- Encloses the belt drive on each side of a robot's wrist; the arm reaches into machines, so it should stand out little.
- Datum: tilt axis on the sealing plane, x along the arm, height outward.
- Rim to match: radius 68 around the datum, ±68 to x = 118, ±62 at x = 243, bowed end at x = 268; 12 wide. Between the rims lies a 1 mm NBR gasket, squeezed to 0.8.
- M4 threads behind it at (-61, 0), (65, ±61), (204, ±57), (261, 0).
- Turning parts reach 12.7 high: Ø50 at the datum, and Ø37 at x = 142.5 on one side or 207.5 on the other, adjustable by 2.
- Knocks, weld spatter, grinding dust, coolant; IP54.
- 1000 a year, two to an arm.

One shape can serve both sides, because the rim is symmetrical about the arm's axis and the cavity has room for either pulley position. That makes 1000 a year from one pattern.

I sand-cast it in A356. It takes knocks and hot spatter that would mark a plastic cover, and the pattern costs little. The cover rises 24 mm from the rim. Under a 4.5 mm crown the ceiling lies at 19.5 mm, 6.8 mm above the turning parts. Beyond x = 221 it slopes down to the end of the rim, so the Ø37 parts at x = 207.5, moved out by their 2 mm, clear it by only about 3 mm. The sides slope in from the rim to a narrow crown, so the pattern draws easily and the wrist has no square shoulder to catch on a machine door.

Only the rim is faced. The six screw holes have Ø8 counterbores in the slope, and the heads bear on 3 mm of metal, so short M4 screws are enough.

The part in CadQuery (millimetres):

```python
"""Wrist cover."""

import cadquery as cq

PRINT = 30  # length of a core print
CLEARANCE = 4.5
COUNTERBORE = 8

CHEEK = 68
FORK_KNEE, FORK_CORNER, FORK_END = 118, (243, 62), 268
RIM = 12
COVER_HEIGHT, COVER_LIP, CROWN, CROWN_CORNER, COVER_WALL = 24, 3, 28, (218, 23), 4.5
COVER_SPOTS = [(-61, 0), (65, 61), (65, -61), (204, 57), (204, -57), (261, 0)]


def fork_outline(y, inset=0, radius=CHEEK, corner=FORK_CORNER, end=FORK_END):
    """The outline of the fork and its covers, seen from the side."""
    r, (x, z) = radius - inset, (corner[0] - inset * 0.6, corner[1] - inset)
    outline = (
        cq.Workplane("XZ", origin=(0, y, 0))
        .moveTo(0, r)
        .threePointArc((-r, 0), (0, -r))
        .lineTo(FORK_KNEE, -r)
        .lineTo(x, -z)
        .threePointArc((end - inset, 0), (x, z))
        .lineTo(FORK_KNEE, r)
        .close()
    )
    return outline.val().fillet2D(8, outline.vertices(">X").vals())


def cover_body():
    """Rim at y = 0, crown toward +y."""
    sections = [
        fork_outline(-2.5, 0.3),
        fork_outline(COVER_LIP, 0.5),
        fork_outline(COVER_HEIGHT, 0, CROWN, CROWN_CORNER, CROWN_CORNER[0] + 3),
    ]
    return cq.Workplane(obj=cq.Solid.makeLoft(sections, True))


def cover_room():
    sections = [
        fork_outline(-PRINT / 2, RIM + 0.5),
        fork_outline(-2.5, RIM),
        fork_outline(1, RIM + 0.1),
        fork_outline(COVER_HEIGHT - COVER_WALL, 0, CROWN, CROWN_CORNER, CROWN_CORNER[0] + 3),
    ]
    return cq.Workplane(obj=cq.Solid.makeLoft(sections, True))


def make_wrist_cover():
    below = cq.Workplane("XZ").rect(2 * (FORK_END + 5), 160).extrude(5)
    heads = cq.Workplane("XZ", origin=(0, COVER_LIP, 0)).pushPoints(COVER_SPOTS)
    clear = heads.circle(CLEARANCE / 2).extrude(COVER_LIP + 0.5)
    heads = cq.Workplane("XZ", origin=(0, COVER_LIP, 0)).pushPoints(COVER_SPOTS)
    sunk = heads.circle(COUNTERBORE / 2).extrude(-9)
    return cover_body().cut(cover_room()).cut(below).cut(clear).cut(sunk)


result = make_wrist_cover()
```
